Wanted, 3,000 a year: the front half of a vane motor's chamber, 21 mm in bore, sunk in a body. The datum is the floor of the body's 34 mm recess, which is 3.5 mm deep. Ahead of it the body narrows to 24 mm, then at 5.9 mm to 22.8 mm, and a lever turns 12 mm ahead. The chamber's floor lies 4 mm ahead; beyond it come the shaft's 6 mm seal track, a 0.8 mm backup ring that closes its seal's gland, and a 13 by 4 mm bearing. The rear half has a 24.6 mm mouth and a shoulder 7.5 mm behind the datum. At 14.5 mm radius the recess floor has two sealed air holes, 21 degrees either side of an M3 screw, two more M3 screws at 120 degrees, and a 2 mm dowel opposite the first. Two M2 screws at 90 degrees to it tie the halves. A fixed sector has 2.6 mm pegs at 8 mm radius, 60 degrees either side of the first screw. Proof pressure: 1.05 MPa.

The piece guides air, shaft and rear half from one axis, so it is turned from 6061-T6 bar, then milled, drilled and anodised.

A 3.5 mm flange fills the recess and lies flat over both air seals. The cup ahead of it is 23.6 mm across and clears the 24 mm bore. Its root radius is 0.2 mm at most, so the flange can seat on the recess floor. The bearing nose narrows to 15 mm and ends 1 mm behind the lever.

To the rear, a 24.57 mm spigot centres the other half. A 23 mm lip beyond it leaves a gland 2 mm wide for the joint's O-ring, with an 18 degree ramp at its tip for the ring to slide over. The lip's wall is 1 mm under the ring, where proof pressure makes 11 MPa at most.

Each air way enters the flange's face and meets a 1.3 mm inlet. The inlet is drilled from inside the chamber and slants 17 degrees so that the drill clears the opposite lip.

The model, in OpenSCAD:

```openscad
// Front vane housing. Front half of the chamber, sunk in the body; z = 0 on the chamber's floor, the bearing toward +z.

$fn = 96;
eps = 0.01;

EDGE = 0.3;  // lead-in
BREAK = 0.2;  // edge break
SEAT_ROOT_R = 0.2;  // at most, at the cup's root, where the flange seats in the body
PILOT_PLAY = 0.03;  // off a spigot in its H8 seat
MOULD_PLAY = 0.2;
CLEARANCE = [[2, 2.4], [2.5, 2.9], [3, 3.3]];
COLLAR_L = 2;
PORT_SPAN = 10.4;
RECESS_Z = 1.5;
DOWEL_D = 2;
DOWEL_SOCKET = 2.5;
DOWEL_PLAY = 0.2;
DOWEL_ANGLE = 180;
SMALL_M = 2;
HOUSING_D = 34;
HOUSING_L = 10;
SCREW_CIRCLE = 29;
HOUSING_M = 3;
SCREW_ANGLES = [0, 120, 240];
TIE_ANGLES = [90, 270];  // screws that close the cartridge
TIE_W = 4.4;
TIE_DEPTH = 2.2;
BORE_D = 21;
CHAMBER_L = 16;
FLOOR_T = 1.5;
REAR_DEPTH = 4.5;  // the rear half's share of the chamber
LEAD = 0.3;  // lead-in at both mouths of the chamber; a nib on each seal fills the vee that they leave
LEAD_L = 0.9;
SPIGOT_D = 24.6;
LIP_D = 23;
CUP_D = 23.6;
STEP_D = 22;
STEP_Z = 3;
NOSE_D = 15;
GLAND_W = 1.4;
SHAFT_GLAND_H = 0.85;
JOINT_GLAND_W = 2;
JOINT_RAMP_L = 0.7;
JOINT_RAMP_ANGLE = 18;
JOINT_CREST_R = 0.5;
JOINT_TOE_R = 0.1;
TRACK_D = 6;
THROAT_D = 6.2;
THROAT_L = 0.8;
BACKUP_T = 0.8;
BEARING_D = 13;
BEARING_W = 4;
BEARING_PRESS = 0.025;
AIR_D = 1.5;
AIR_R = 14.5;
AIR_DEPTH = 1.3;
INLET_D = 1.3;
AIR_SLANT = 17;
FRONT_PEG_D = 2.6;
PEG_DEPTH = 1.4;
PEG_R = 8;
PEG_ANGLES = [60, -60];
REAR_FACE_Z = -COLLAR_L - HOUSING_L;
REAR_FLOOR_Z = REAR_FACE_Z + FLOOR_T;
FRONT_FLOOR_Z = REAR_FLOOR_Z + CHAMBER_L;
BACKUP_Z = THROAT_L + GLAND_W;  // these from a chamber floor outward
BEARING_Z = BACKUP_Z + BACKUP_T;
NOSE_Z = BEARING_Z + BEARING_W;
LIP_Z = REAR_DEPTH - CHAMBER_L;
FLANGE_Z0 = -COLLAR_L - FRONT_FLOOR_Z;
FLANGE_Z1 = RECESS_Z - FRONT_FLOOR_Z;
AIR_ANGLE = asin(PORT_SPAN / 2 / AIR_R);
AIR_ANGLES = [-AIR_ANGLE, AIR_ANGLE];
INLET_L = AIR_R - BORE_D / 2 + 0.5;
GLAND_D = TRACK_D + 2 * SHAFT_GLAND_H;
JOINT_RAMP_H = JOINT_RAMP_L * tan(JOINT_RAMP_ANGLE);
JOINT_SHOULDER_Z = LIP_Z + JOINT_GLAND_W;

function unit(v) = v / norm(v);
function reversed(list) = [for (k = [len(list) - 1 : -1 : 0]) list[k]];

// Arc of radius r in the corner p, whose sides leave along u and v
function fillet(p, u, v, r, steps = 12) =
    let (half = acos(u * v) / 2,
         centre = p + unit(u + v) * r / sin(half),
         from = p + u * r / tan(half) - centre,
         to = p + v * r / tan(half) - centre,
         sweep = 180 - 2 * half)
    [for (k = [0 : steps])
        centre + (from * sin(sweep * (1 - k / steps)) + to * sin(sweep * k / steps)) / sin(sweep)];

// (radius, z) points of a closed turned outline from corners
// [diameter, z], [diameter, z, chamfer] or [diameter, z, 0, fillet radius]
function contour(corners) =
    let (n = len(corners), at = [for (c = corners) [c[0] / 2, c[1]]])
    [for (k = [0 : n - 1])
        let (c = corners[k],
             p = at[k],
             u = unit(at[(k + n - 1) % n] - p),
             v = unit(at[(k + 1) % n] - p))
        each len(c) == 4 ? fillet(p, u, v, c[3])
           : len(c) == 3 ? [p + u * c[2], p + v * c[2]]
           : [p]];

NOSE_OUTSIDE = [
    [NOSE_D - 2 * EDGE, NOSE_Z],
    [NOSE_D, NOSE_Z - EDGE],
    [NOSE_D, STEP_Z],
    [STEP_D, STEP_Z, EDGE],
    [STEP_D, FLOOR_T]
];
NOSE_INSIDE = [
    [BEARING_D + 2 * EDGE, NOSE_Z],
    [BEARING_D - BEARING_PRESS, NOSE_Z - EDGE],
    [BEARING_D - BEARING_PRESS, BACKUP_Z],
    [GLAND_D, BACKUP_Z, BREAK],
    [GLAND_D, THROAT_L],
    [THROAT_D, THROAT_L]
];
LIP_RAMP = [
    [LIP_D, LIP_Z + JOINT_RAMP_L, 0, JOINT_CREST_R],
    [LIP_D - 2 * JOINT_RAMP_H, LIP_Z, 0, JOINT_TOE_R]
];
FRONT_CUP = [
    [CUP_D - 2 * EDGE, FLOOR_T],
    [CUP_D, FLOOR_T - EDGE],
    [CUP_D, FLANGE_Z1, 0, SEAT_ROOT_R],
    [HOUSING_D - PILOT_PLAY, FLANGE_Z1, EDGE],
    [HOUSING_D - PILOT_PLAY, FLANGE_Z0]
];
FRONT_SPIGOT = [
    [SPIGOT_D - PILOT_PLAY, FLANGE_Z0],
    [SPIGOT_D - PILOT_PLAY, JOINT_SHOULDER_Z, BREAK],
    [LIP_D, JOINT_SHOULDER_Z]
];
FRONT_INSIDE = [
    [THROAT_D, 0],
    [BORE_D, 0],
    [BORE_D, LIP_Z + LEAD_L],
    [BORE_D + 2 * LEAD, LIP_Z]
];

module on_circle(d, angles) {
    for (a = angles) rotate([0, 0, a]) translate([d / 2, 0, 0]) children();
}

// A drilled hole from z = 0 down, with the drill's point.
module hole(d, depth, flat = false) {
    rotate_extrude()
        polygon([[0, eps], [d / 2, eps], [d / 2, -depth], [0, -depth - (flat ? 0 : 0.3 * d)]]);
}

module flange_hole(d) {
    translate([0, 0, FLANGE_Z0 - eps]) cylinder(d = d, h = FLANGE_Z1 - FLANGE_Z0 + 2 * eps);
}

// Round-ended pockets from the radius root out through a rim.
module edge_pockets(root, width, angles) {
    for (a = angles) rotate(a) hull()
        for (x = [0.5, 2.5]) translate([root + x * width, 0]) circle(d = width);
}

module peg_holes(peg) {
    on_circle(2 * PEG_R, PEG_ANGLES)
        rotate([180, 0, 0]) hole(peg + MOULD_PLAY, PEG_DEPTH, flat = true);
}

difference() {
    rotate_extrude()
        polygon(contour(concat(NOSE_OUTSIDE, FRONT_CUP, FRONT_SPIGOT, LIP_RAMP,
                               reversed(concat(NOSE_INSIDE, FRONT_INSIDE)))));

    translate([0, 0, FLANGE_Z1 - TIE_DEPTH])
        linear_extrude(TIE_DEPTH + eps)
            edge_pockets((SCREW_CIRCLE - TIE_W) / 2, TIE_W, TIE_ANGLES);
    on_circle(SCREW_CIRCLE, SCREW_ANGLES) flange_hole(lookup(HOUSING_M, CLEARANCE));
    on_circle(SCREW_CIRCLE, TIE_ANGLES) flange_hole(lookup(SMALL_M, CLEARANCE));
    translate([0, 0, FLANGE_Z1])
        on_circle(SCREW_CIRCLE, [DOWEL_ANGLE])
            hole(DOWEL_D + DOWEL_PLAY, DOWEL_SOCKET, flat = true);

    // Each air way enters the flange's face and meets an inlet that is drilled aslant from inside the chamber
    translate([0, 0, FLANGE_Z1])
        on_circle(2 * AIR_R, AIR_ANGLES) {
            hole(AIR_D, AIR_DEPTH);
            translate([0, 0, -AIR_DEPTH])
                rotate([0, -90 - AIR_SLANT, 0])
                    translate([0, 0, INLET_L])
                        hole(INLET_D, INLET_L);
        }

    peg_holes(FRONT_PEG_D);
}
```
